- In a motor's stator, this piece shuts the mouth of one slot and keeps two coils of different phases apart.
- Datum: the shaft's axis and the slot's middle plane.
- The mouth lies between two insulating lips. Their gap widens outward, from 2.47 mm at radius 40.4 to 3.48 at radius 42.2.
- The coils stand behind the mouth, their flat inner faces 41.4 from the shaft's axis along each tooth, with a lane of 2.32 between them; the slot's lined floor is at radius 54.1.
- The slot's lining is 49 long.
- It goes in endwise after winding and is then varnished. It must never move toward the rotor, which turns at up to 2000 rpm inside a 79.2 bore.
- 200 V class, hot winding. Yearly need: 240,000.

One moulding does both jobs: a head closes the mouth and a blade parts the coils. PBT with 30% glass insulates and is stiff enough to be pushed in from the end.

The head is a dovetail, 3.33 mm wide on the coils' side and 2.40 mm toward the rotor, with 0.04 mm of play to each lip. Since the gap narrows inward, the wedge can't leave toward the rotor even if the varnish fails. The coils stop it the other way.

The blade is 2.2 mm thick in the 2.32 mm lane, which leaves 0.06 mm to each coil, and reaches radius 53.5, just short of the lined floor, so no wire can cross behind it. It runs the lining's full 49 mm. Chamfers of 0.5 mm on its ends lead it between the coils without scraping their enamel.

The part in build123d (millimetres):

```python
"""Slot wedge."""

import math
from build123d import *

SHEETS = 92
SHEET_T = 0.5
STACK_L = SHEETS * SHEET_T
TEETH = 12
SHOE_W = 18
YOKE = 52.5
TOOTH_PITCH = 360 / TEETH
FILM_T, FILM_LAP, FILM_LIP = 0.25, 1.5, 39.3  # the slot liners lap the end insulators, and fold round the shoes into the slot's mouth
FILM_L = STACK_L + 2 * FILM_LAP
COIL_FROM = 41.4
WEDGE_T, WEDGE_PLAY = 2.2, 0.04  # the wedge shuts the slot's mouth, and its blade fills the lane between two phases


def polar(r, angle):
    return r * math.cos(math.radians(angle)), r * math.sin(math.radians(angle))


def outline(points, plane=Plane.XY):
    """A closed outline through (u, v) or (u, v, corner radius)."""
    with BuildSketch() as sketch:
        Polygon(*[p[:2] for p in points], align=None)
        for u, v, radius in (p for p in points if len(p) == 3):
            fillet(sketch.vertices().sort_by_distance((u, v))[0], radius)
    face = sketch.face()
    return plane * (face if face.normal_at().Z > 0 else -face)


def beside_tooth(u, v):
    """A point u along a tooth and v beside it, with the middle of the next slot on x."""
    return polar(math.hypot(u, v), math.degrees(math.atan2(v, u)) - TOOTH_PITCH / 2)


flank, under_coil = SHOE_W / 2 + FILM_T + WEDGE_PLAY, COIL_FROM - WEDGE_PLAY
root = (under_coil * math.sin(math.radians(TOOTH_PITCH / 2)) - WEDGE_T / 2) / math.cos(math.radians(TOOTH_PITCH / 2))
half = [beside_tooth(FILM_LIP, flank), (*beside_tooth(under_coil, flank), 0.3), beside_tooth(under_coil, root), (YOKE + 1, -WEDGE_T / 2)]
with BuildPart() as wedge:
    extrude(outline([*half, *[(p[0], -p[1], *p[2:]) for p in half[::-1]]]), FILM_L)
    chamfer([e for e in wedge.faces().filter_by(Plane.XY).edges() if e.length > 5], 0.5)  # lead-ins of the blade

result = wedge.part
```
